This lid closes the battery room of a firefighting robot and carries what stands above it. Datum: the middle of its front edge; distances run aft.

- It lies on a flat steel rim, 372 wide and 280 long, round an opening 300 wide that runs from 36 to 256. Rim threads: M6 at ±178; 16, 147 and 270.
- Camera box rails: M6 screws at ±115; 92 and 182.
- Water pipe saddle: M8 screws at ±52; 110. Hoses pull on the pipe with up to 2 kN, 86 above the lid.
- Aerials: M12 bases at ±137; 219.
- Cable sockets, M16 × 1.5: at −72 and +72; 150, and at +72; 195.
- IP65. A metal joint 25 wide is wanted for later flameproofing.
- Opened for battery service; 200 needed yearly.

Everything on top has to be fixed from outside, so the lid itself holds the threads. I take 8 mm S235 plate, laser-cut, then drilled and tapped: one diameter of thread for the saddle's M8, which sees the hose pull.

For sealing, a flat gasket would keep metal from meeting metal. I mill a groove 7 wide and 3.4 deep in the underside for a 5 mm sponge cord. The cord is squeezed by a third, the lid beds down solid, and 4.6 mm of plate remains above the groove.

The joint is 36 mm wide at the sides and front but only 24 at the rear, where the rim ends, and the groove splits it all round. Outside the groove, 22.5 mm of unbroken metal is left at the sides and front and 10.5 at the rear, so the 25 is missed everywhere. Before the hull is made flameproof, the groove and the rim's opening have to move in by 2.5 mm at the sides and front and by 14.5 at the rear. The tapped holes over the opening go right through, so their screws and fittings need sealant or an O-ring.

The part in build123d (millimetres):

```python
"""Aft lid."""

from build123d import *

KNEE_Y = 20
DECK_X = 186
AFT_LEN = 280
LID_T = 8
SEAL_GROOVE = 7
SEAL_DEPTH = 3.4
SEAL_OUT = 10
LID_SCREW_X, HATCH_X = 178, 150
AFT_SCREWS = [(s * LID_SCREW_X, y) for s in (-1, 1) for y in (-270, -147, -16)]
AFT_HATCH = (-HATCH_X, HATCH_X, -256, -36)
BOX_W = 250
BOX_Y = -117
BOX_T = 2
RAIL = 16
RAIL_SCREWS = (-45, 45)
AFT_SOCKETS = [(-72, -150), (72, -150), (72, -195)]
WHIP_X, WHIP_Y = 137, -199
SADDLE_Y = -60
SADDLE_SCREWS = [(-52, -30), (52, -30)]
CUT = Mode.SUBTRACT
Z = Vector(0, 0, 1)
CENTRE = [(0, 0)]


def moved(points, by):
    return [(u + by[0], v + by[1]) for u, v in points]


def oblong(u0, u1, v0, v1, r=0):
    return [(u0, v0, r), (u1, v0, r), (u1, v1, r), (u0, v1, r)]


def outline(points, plane=Plane.XY):
    """A sketch through corners (u, v) or (u, v, fillet); a bare number is the radius of an arc to the next corner."""
    with BuildSketch(plane) as sketch:
        with BuildLine():
            here, radius = points[0][:2], None
            for p in [*points[1:], points[0]]:
                if not isinstance(p, tuple):
                    radius = p
                    continue
                RadiusArc(here, p[:2], radius) if radius else Line(here, p[:2])
                here, radius = p[:2], None
        make_face()
        for p in points:
            if isinstance(p, tuple) and len(p) > 2 and p[2]:
                fillet(sketch.vertices().sort_by_distance((*p[:2], 0))[0], p[2])
    return sketch.sketch


def pad(points, z0, z1, plane=Plane.XY, mode=Mode.ADD):
    """Extrudes an outline from z0 to z1 above the plane."""
    extrude(outline(points, plane.offset(z0)), z1 - z0, dir=plane.z_dir, mode=mode)


def boss(d, z0, z1, points=CENTRE, plane=Plane.XY, mode=Mode.ADD):
    with BuildSketch(plane.offset(z0)) as sketch:
        with Locations(*points):
            Circle(d / 2)
    extrude(sketch.sketch, z1 - z0, dir=plane.z_dir, mode=mode)


def holes(d, z0, z1, points=CENTRE, plane=Plane.XY):
    boss(d, z0, z1, points, plane, CUT)


def around(hatch, out):
    x0, x1, y0, y1 = hatch
    return oblong(x0 - out, x1 + out, y0 - out, y1 + out, 10 + out)


def cord_groove(hatch):
    outer, inner = (outline(around(hatch, SEAL_OUT + s * SEAL_GROOVE / 2)) for s in (1, -1))
    extrude(outer - inner, SEAL_DEPTH, dir=Z, mode=CUT)


RAIL_X = BOX_W / 2 - BOX_T - RAIL / 2

with BuildPart() as p:
    pad(oblong(-DECK_X, DECK_X, -AFT_LEN, 0, 2), 0, LID_T)
    cord_groove(AFT_HATCH)
    holes(6.6, 0, LID_T, AFT_SCREWS)
    holes(6, 0, LID_T, [(s * RAIL_X, BOX_Y - KNEE_Y + y) for s in (-1, 1) for y in RAIL_SCREWS])
    holes(8, 0, LID_T, moved(SADDLE_SCREWS, (0, SADDLE_Y - KNEE_Y)))
    holes(12, 0, LID_T, [(s * WHIP_X, WHIP_Y - KNEE_Y) for s in (-1, 1)])
    holes(16, 0, LID_T, AFT_SOCKETS)  # M16 x 1.5

result = p.part
```
